- Job: join the end of a robot's upper-arm tube to the side face of a joint housing, so that the joint can be unbolted.
- Datum: the housing's seat, 110 mm across, z pointing into the tube.
- Housing: central recess 88 mm, 4.5 deep; twelve M4 threads on a 102 mm circle, which take 8 mm of screw; one 4 mm dowel midway between two threads, standing 5 mm proud.
- Tube: 90 mm outside, starting at z = 8. Its end is bored 84 mm for 26 mm, with a keyway 3.02 wide and 1.2 deep in line with the dowel.
- A soft cover, 111.1 mm bore, snaps over this part's edge and hooks just below the seat on 110.1 mm.
- Wires run through the middle.
- Load: bending up to 150 Nm. The angle between dowel and keyway sets two robot axes parallel.
- 4,000 a year.

The part has to be true to two bores and hold 150 Nm, so I turn it from 6061-T6 bar and drill it.

A spigot of 87.96 mm, 3 long, centres it in the housing. The disc is 111 mm across and 8 thick, so M4 × 16 screws leave the 8 mm that the threads want. Its edge overhangs the 110 mm seat by 0.5 mm, which gives the cover something to hook behind.

The sleeve is 83.8 mm across and 25 long, for bonding with 0.1 mm of adhesive all round. At 150 Nm the shear is about 150,000 / (π × 42² × 23) = 1.2 MPa, low for a structural adhesive. Its 76 mm bore leaves a 3.9 mm wall and a wide way for the wires.

A 3 mm radial hole takes a pin that stands 1 mm above the tube's seat and runs in the keyway. It is drilled in line with the dowel hole, so the angle is set before the adhesive cures.

CAD program (FreeCAD, mm):

```python
"""Tube flange. Bonded into the upper tube and bolted to the side face of a joint housing.
z = 0 is the free end of the spigot and +z points into the tube; the housing's seat, the brief's datum, lies at z = 3."""

import math
import FreeCAD as App
import Part
from FreeCAD import Vector

CLEARANCE = {2: 2.4, 2.5: 2.9, 3: 3.4, 4: 4.5, 5: 5.5, 8: 9}
SLIP = 0.04
TUBE_BOND = 0.2
LEAD = 0.5
KEY_PIN = (3, 6)
KEY_HEIGHT = 1

# link face and output flange
boss_h, pilot_d, spigot_h = 3, 88, 3
bolt_pcd, bolts = 102, 12
dowel, dowel_in = (4, 16), 5
bolt_angle = 180 / bolts
flange_z = boss_h - spigot_h

UPPER_SEAT_D = 84
TUBE_FLANGE_D, TUBE_FLANGE_TOP, SLEEVE_LENGTH, SLEEVE_BORE, TUBE_SCREW = 111, 11, 25, 76, (4, 16)
UP, DOWN, INWARD = Vector(0, 0, 1), Vector(0, 0, -1), Vector(-1, 0, 0)


def chamfered(profile):
    """The (r, z) corners of a closed profile, with its chamfers worked in."""
    points = []
    for before, (r, z, *size), after in zip(profile[-1:] + profile[:-1], profile, profile[1:] + profile[:1]):
        if size:
            for other in (before, after):
                share = size[0] / math.dist(other[:2], (r, z))
                points.append((r + (other[0] - r) * share, z + (other[1] - z) * share))
        else:
            points.append((r, z))
    return points


def half_section(profile):
    """A face in the XZ plane, to be revolved about Z."""
    points = [Vector(r, 0, z) for r, z in chamfered(profile)]
    return Part.Face(Part.makePolygon(points + points[:1]))


def circle_of(pcd, count, start=0, z=0):
    """Places on a bolt circle."""
    angles = [math.radians(start + 360 * k / count) for k in range(count)]
    return [Vector(pcd / 2 * math.cos(a), pcd / 2 * math.sin(a), z) for a in angles]


def bore(places, d, depth, direction):
    return [Part.makeCylinder(d / 2, depth, place, direction) for place in places]


def tube_pin_place(seat_d, z):
    """The outer end of the key pin in a piece that is bonded into a tube."""
    return Vector(seat_d / 2 + KEY_HEIGHT, 0, z)


FLANGE_PIN = tube_pin_place(UPPER_SEAT_D, TUBE_FLANGE_TOP + SLEEVE_LENGTH - 6)
PIN_HOLE_DEPTH = 10.5  # through the wall


def tube_flange_profile():
    sleeve, top = (UPPER_SEAT_D - TUBE_BOND) / 2, TUBE_FLANGE_TOP + SLEEVE_LENGTH
    pilot = (pilot_d - SLIP) / 2
    return [(SLEEVE_BORE / 2, flange_z, LEAD), (pilot, flange_z, LEAD), (pilot, boss_h), (TUBE_FLANGE_D / 2, boss_h),
            (TUBE_FLANGE_D / 2, TUBE_FLANGE_TOP, 1), (sleeve, TUBE_FLANGE_TOP), (sleeve, top, 1), (SLEEVE_BORE / 2, top, LEAD)]


flange = half_section(tube_flange_profile()).revolve(Vector(0, 0, 0), UP, 360)
holes = bore(circle_of(bolt_pcd, bolts, bolt_angle, TUBE_FLANGE_TOP), CLEARANCE[TUBE_SCREW[0]], TUBE_FLANGE_TOP, DOWN)
holes += bore(circle_of(bolt_pcd, 1, 0, boss_h), dowel[0] + 0.1, dowel_in + 1, UP)
holes += bore([FLANGE_PIN], KEY_PIN[0], PIN_HOLE_DEPTH, INWARD)

result = flange.cut(holes)
Part.show(result)
```
